One lever works this wall faucet: pull its lower end outward for flow, swing it sideways for temperature. Distances run outward from the pivot.

- Cartridge post: 8 mm square, ending at 27. It tilts 25 degrees and turns 50 degrees each way.
- Fixing must be reached from below, hidden from the front, and free of rattle. A soft plug, reaching 3.2 mm into a 5.5 mm hole, closes the way to it.
- A sleeve with a ball nose of 21.75 mm radius, centred at -4 and cut off at +11, stands inside the hub. Its open mouth is 30.5 mm wide, and in it the cartridge's hot limit ring, which turns with the lever but does not tilt, reaches +8.2.
- The wall plate's face is at -3.5 and must not be touched.
- The spout's axis is 100 mm to the left. It is 37 mm wide, round below, and reaches 21.5 mm under the lever's axis. Keep 20 mm away from it.
- The cartridge may need 1.7 Nm; the hand should give no more than 22 N.
- Abuse: 60 N at the tip.
- Bright chrome, dry inside; 30,000 a year.

Hand force sets the length: 1.7 Nm / 22 N is 77 mm, so the tip lies 79 mm below the axis. Swung fully toward the spout it still clears by 28 mm.

Zinc die casting gives the hollow hub, socket and blade in one piece, ready for polish and chrome. The blade is 5 to 6 mm thick along its middle. Near the hub, 60 N bends it to roughly 20 MPa.

The square socket needs draft, so it cannot grip the post by itself. An M5 screw from below, midway along the 14 mm socket, presses the post on its roof. At an estimated 1.5 kN that holds 1.5 x 7 = 10.5 Nm, against 4.7 from the abuse load. A 5.5 mm hole under the hub gives access.

The hub's 42.5 mm bore passes over the sleeve's nose. The upper half of its rim leans forward 16 degrees. Cut square, it would strike the plate at full lift; as it is, 2.6 mm remain.

The model, in CadQuery:

```python
"""Handle."""

import math
import cadquery as cq

SET_SCREW_D = 5
POST, POST_PIVOT, CARTRIDGE_H = 8, 30, 57
HUB_D, HUB_RIM, HUB_DRAFT = 45.2, 3, 0.7
RIM_SLANT = 16  # the rim's upper half leans forward, to clear the plate when lifted
FACE_Z, FACE_R, FACE_EDGE = 41, 80, 0.6
LEVER_L, TIP_W, TIP_R, TIP_BOW = 79, 32, 6, 1.5
BLEND = [(17, 0), (12, 0.014), (8.2, 0.058), (6.2, 0.135)]  # depth under the face, share of the blade's outline
BLADE_EDGE = [(5, 0.95), (4.6, 0.987), (4, 1)]
HUB_BORE, BORE_DRAFT, FACE_WALL = 42.5, 1, 2.2
BOSS_W, BOSS_TOP, BOSS_BOTTOM, BOSS_Z = 12.5, 6.3, -11.5, 13
SOCKET, SOCKET_DRAFT, SOCKET_END = POST + 0.05, 0.5, CARTRIDGE_H - POST_PIVOT
SOCKET_CORE, CORE_L = 7, FACE_Z - FACE_WALL - SOCKET_END
HANDLE_SCREW_Z = (BOSS_Z + SOCKET_END) / 2  # the screw presses the post flat on the socket's roof
PLUG_HOLE = 5.5
PLUG_L = 3.2


def tan(degrees):
    return math.tan(math.radians(degrees))


HUB_UNDERSIDE = (FACE_Z - HANDLE_SCREW_Z) * tan(HUB_DRAFT) - HUB_D / 2


def blade_outline():
    """The blade's right half: a long flank and a bowed tip, with a rounded corner between them."""
    r, x, y = HUB_D / 2, TIP_W / 2, TIP_BOW - LEVER_L
    flank_r = ((r - x) ** 2 + y**2) / (2 * (r - x))
    bow_r = (x**2 + TIP_BOW**2) / (2 * TIP_BOW)
    flank_center = cq.Vector(r - flank_r, 0)
    bow_center = cq.Vector(0, bow_r - LEVER_L)

    # the corner's centre lies TIP_R inside both arcs
    span = bow_center - flank_center
    u = span.normalized()
    along = (span.Length**2 + (flank_r - TIP_R) ** 2 - (bow_r - TIP_R) ** 2) / (2 * span.Length)
    across = math.sqrt((flank_r - TIP_R) ** 2 - along**2)
    center = flank_center + u * along + cq.Vector(u.y, -u.x) * across
    start = center + (center - flank_center).normalized() * TIP_R
    end = center + (center - bow_center).normalized() * TIP_R

    flank = cq.Edge.makeTangentArc(cq.Vector(r, 0), cq.Vector(0, -1), start)
    corner = cq.Edge.makeTangentArc(start, flank.tangentAt(1), end)
    bow = cq.Edge.makeTangentArc(end, corner.tangentAt(1), cq.Vector(0, -LEVER_L))
    return cq.Wire.assembleEdges([flank, corner, bow])


def handle_section(depth, share):
    """The hub's lower half at a depth under the face, drawn out by a share toward the blade's outline."""
    r = HUB_D / 2
    blade = sorted(blade_outline().positions([k / 30 for k in range(31)]), key=lambda p: -p.y)
    drafted = 1 - depth * tan(HUB_DRAFT) / r
    right = []
    for k, p in enumerate(blade):
        a = math.radians(-3 * k)
        hub = cq.Vector(r * math.cos(a), r * math.sin(a))
        right.append((hub * (1 - share) + p * share) * drafted)
    points = right + [cq.Vector(-p.x, p.y) for p in right[-2::-1]]
    lower = cq.Edge.makeSpline(
        points,
        tangents=[cq.Vector(0, -1), cq.Vector(0, 1)],
        parameters=[float(k) for k in range(len(points))],
    )
    section = cq.Wire.assembleEdges([lower, cq.Edge.makeLine(points[-1], points[0])])
    return section.moved(cq.Location(cq.Vector(0, 0, FACE_Z - depth)))


def behind_face(depth):
    """All that lies deeper than this under the handle's crowned face."""
    return (
        cq.Workplane("XZ", origin=(0, 2 * LEVER_L, FACE_Z - FACE_R))
        .circle(FACE_R - depth)
        .extrude(4 * LEVER_L)
    )


def handle_socket():
    """A drafted square, in which the post bears on the roof alone, and a core that lightens the boss beyond it"""
    y = (POST - SOCKET) / 2
    mouth = SOCKET + 2 * SOCKET_END * tan(SOCKET_DRAFT)
    core = (
        cq.Workplane("XY", origin=(0, y, SOCKET_END))
        .circle(SOCKET_CORE / 2)
        .extrude(CORE_L, taper=BORE_DRAFT)
    )
    return (
        cq.Workplane("XY", origin=(0, y, 0))
        .rect(mouth, mouth)
        .extrude(SOCKET_END, taper=SOCKET_DRAFT)
        .union(core)
    )


def handle_casting():
    boss = (
        cq.Workplane("XY", origin=(0, (BOSS_TOP + BOSS_BOTTOM) / 2, BOSS_Z))
        .placeSketch(cq.Sketch().rect(BOSS_W, BOSS_TOP - BOSS_BOTTOM).vertices().fillet(2))
        .extrude(FACE_Z, taper=-HUB_DRAFT)
    )
    room = (
        cq.Workplane("XY", origin=(0, 0, HUB_RIM))
        .circle(HUB_BORE / 2)
        .extrude(FACE_Z, taper=BORE_DRAFT)
        .cut(boss)
        .intersect(behind_face(FACE_WALL))
        .faces(">Z")
        .edges()
        .fillet(1)
    )

    handle = cq.Workplane(
        obj=cq.Solid.makeCone(
            HUB_D / 2 - FACE_Z * tan(HUB_DRAFT),
            HUB_D / 2 + tan(HUB_DRAFT),
            FACE_Z + 1,
            angleDegrees=180,
        )
    )
    for stretch in ([(FACE_Z, 0), BLEND[0]], BLEND, [BLEND[-1], BLADE_EDGE[0]], BLADE_EDGE, [BLADE_EDGE[-1], (-1, 1)]):
        loft = cq.Solid.makeLoft([handle_section(*s) for s in stretch], len(stretch) == 2)
        handle = handle.union(cq.Workplane(obj=loft))
    handle = handle.intersect(behind_face(0)).faces(">Z").edges().fillet(FACE_EDGE)

    below_rim = (
        cq.Workplane("YZ")
        .polyline(
            [
                (-LEVER_L, -HUB_RIM),
                (HUB_D, -HUB_RIM),
                (HUB_D, HUB_RIM + HUB_D * tan(RIM_SLANT)),
                (0, HUB_RIM),
                (-LEVER_L, HUB_RIM),
            ]
        )
        .close()
        .extrude(HUB_D, both=True)
    )
    return handle.cut(below_rim).cut(room).cut(handle_socket())


plug_hole = (
    cq.Workplane("XZ", origin=(0, HUB_UNDERSIDE + PLUG_L, HANDLE_SCREW_Z))
    .circle(PLUG_HOLE / 2)
    .extrude(2 * PLUG_L)
)
screw_hole = (
    cq.Workplane("XZ", origin=(0, 0, HANDLE_SCREW_Z))
    .circle(SET_SCREW_D / 2)
    .extrude(HUB_D)
)

result = handle_casting().cut(plug_hole).cut(screw_hole)
```
